- A vertical lead screw raises and lowers a cutting torch. It turns in two ball bearings in the lifter's foot, and this part lets a nut from below hold it there.
- Datum: the foot's underside, on the screw's axis.
- The lower bearing's face is 10 mm above the datum. Its inner ring is 12 mm in the bore and 17.1 mm outside; the outer ring stands still.
- Below the bearing the foot has a 24 mm hole, open downward.
- The screw's end is 12 mm, with an M12 × 1 thread that reaches 15 mm below the datum. Two thin nuts, 18 mm across flats and 6 mm high, lock each other.
- Thrust through this part is up to 1.2 kN, when the slide is driven down onto its stop. The screw turns at 250 rpm.
- 120 a year.

An 18 mm nut would go into the 24 mm hole, but no spanner would reach it there. The nuts therefore have to sit below the foot, and a plain sleeve carries their grip up to the bearing.

It is 11 mm long: 10 mm to the bearing and 1 mm more, so the turning nut does not rub on the foot. Both nuts then end 13 mm below the underside, within the 15 mm of thread.

Its outside is 16.5 mm, just under the inner ring's 17.1 mm. It presses only on the ring that turns with it, and it clears the hole by 3.75 mm all round. The 12.1 mm bore slips over the thread.

On its 99 mm² of section, 1.2 kN is 12 MPa. The nuts' grip comes on top and is the larger load: 20 N m on an M12 nut gives about 8.3 kN (torque over 0.2 × 12 mm), and both together make 96 MPa. Free-cutting steel is enough, turned from bar and parted off square.

CAD program (CadQuery, mm):

```python
"""Screw sleeve. Its lower end is at z = 0, which lies 1 mm below the foot's underside."""

import cadquery as cq

FOOT_T = 26


def sleeve(bore, outside, length, edge=0.3):
    r, R = bore / 2, outside / 2
    return (
        cq.Workplane("XY")
        .circle(R)
        .extrude(length)
        .faces("<Z or >Z")
        .edges()
        .chamfer(edge)
        .cut(cq.Workplane("XY").circle(r).extrude(length))
    )


result = sleeve(12.1, 16.5, FOOT_T - 15)
```
